Piercing a 13 mm hole in oiled mild steel strip, 1 mm thick and with 300 MPa shear strength, is this tool's job in a progressive die that runs at up to 60 strokes a minute. Along its axis from the hardened backing that it pushes against, it hangs in a 30 mm holder plate with a 13 mm bore and a head seat 17 mm wide and 5 mm deep, then passes a 50 mm sprung stripper with a 13 mm bore, and at the bottom of the stroke meets a 13.12 mm die opening whose face is 85 mm from the backing. The stripper pushes the strip off with 14% of the cutting force; the edge must last 80,000 strokes between regrinds, which the customer does himself, and 12 punches are needed a year.

Edge life decides the material: D2, turned, hardened to about 60 HRC and then ground.

The shank is 12.97 mm in diameter. In the die opening that leaves 0.075 mm a side, 7.5% of the strip's thickness, and in the stripper 0.015 mm, so the stripper guides the punch before it can touch the die. The same play in the holder lets it slide out for grinding.

It is 86 mm long, so it enters the die by 1 mm. Each regrind shortens it, and that 1 mm limits how often it can be ground.

The head is 16 mm wide and 5 mm thick, level with the holder's top. A run-out below it, 0.3 mm deep and 2 mm long, lets the grinding wheel finish the shank. It goes right up to the head, with a 0.3 mm radius in the corner, which stays inside the holder's 13 mm bore. A round groove of 1 mm radius, just clear of the head's underside, would start 0.29 mm short of the head: the wheel's corner can't finish the rim that this leaves, which can catch in the bore and keep the head from seating. The run-out is the thinnest section, 12.37 mm: cutting takes π x 13 x 1 x 300 = 12.3 kN, or 102 MPa there. On the way up, 14% of that, 1.7 kN, hangs on the head's 68 mm² ledge: 25 MPa.

CAD program (build123d, mm):

```python
"""Centre punch."""

from build123d import *

FIT = 0.03
RELIEF, RELIEF_R, RELIEF_L = 0.3, 0.3, 2  # run-outs at ground shoulders: depth, corner radius, length
BASE_T = 40
PARALLEL_H = 120
LOWER_T = 60
DAYLIGHT = 190
TRAVEL = 25  # from resting on the stripper springs to closed
Z_PARALLEL = BASE_T + PARALLEL_H
Z_LOWER = Z_PARALLEL + LOWER_T
Z_UPPER = Z_LOWER + DAYLIGHT
CENTRE_D = 13
LEG_D = 10
ENTRY = 1
DIE_BACKING_T = 18
DIE_T = 42
PUNCH_BACKING_T = 20
FACE_H = DIE_BACKING_T + DIE_T
Z_FACE = Z_LOWER + FACE_H
Z_HEADS = Z_UPPER - PUNCH_BACKING_T
PUNCH_L = Z_HEADS - Z_FACE - TRAVEL + ENTRY
HEAD_T = 5
HEAD_RIM = 3
CENTRE_SHANK, LEG_SHANK = ([((d - FIT) / 2, PUNCH_L)] for d in (CENTRE_D, LEG_D))  # (radius, depth), from head to tip


def turned(profile, neck):
    """A solid of revolution about z, from (radius, z) points; neck: the radius of a grinding run-out, whose corners are rounded."""
    with BuildPart() as part:
        with BuildSketch(Plane.XZ) as section:
            Polygon(*profile, align=None)
            fillet([v for v in section.vertices() if abs(v.X - neck) < 0.01], RELIEF_R)
        revolve(axis=Axis.Z)
    return part.part


d = CENTRE_D
shank = CENTRE_SHANK

head = (d + HEAD_RIM) / 2
neck, neck_end = shank[0][0] - RELIEF, HEAD_T + RELIEF_L  # the run-out starts at the head, and slopes out to the shank
points = [(0, 0), (head, 0), (head, HEAD_T), (neck, HEAD_T), (neck, neck_end - RELIEF), (shank[0][0], neck_end),
          *shank, (0, shank[-1][1])]

result = turned([(r, -depth) for r, depth in points], neck)
```
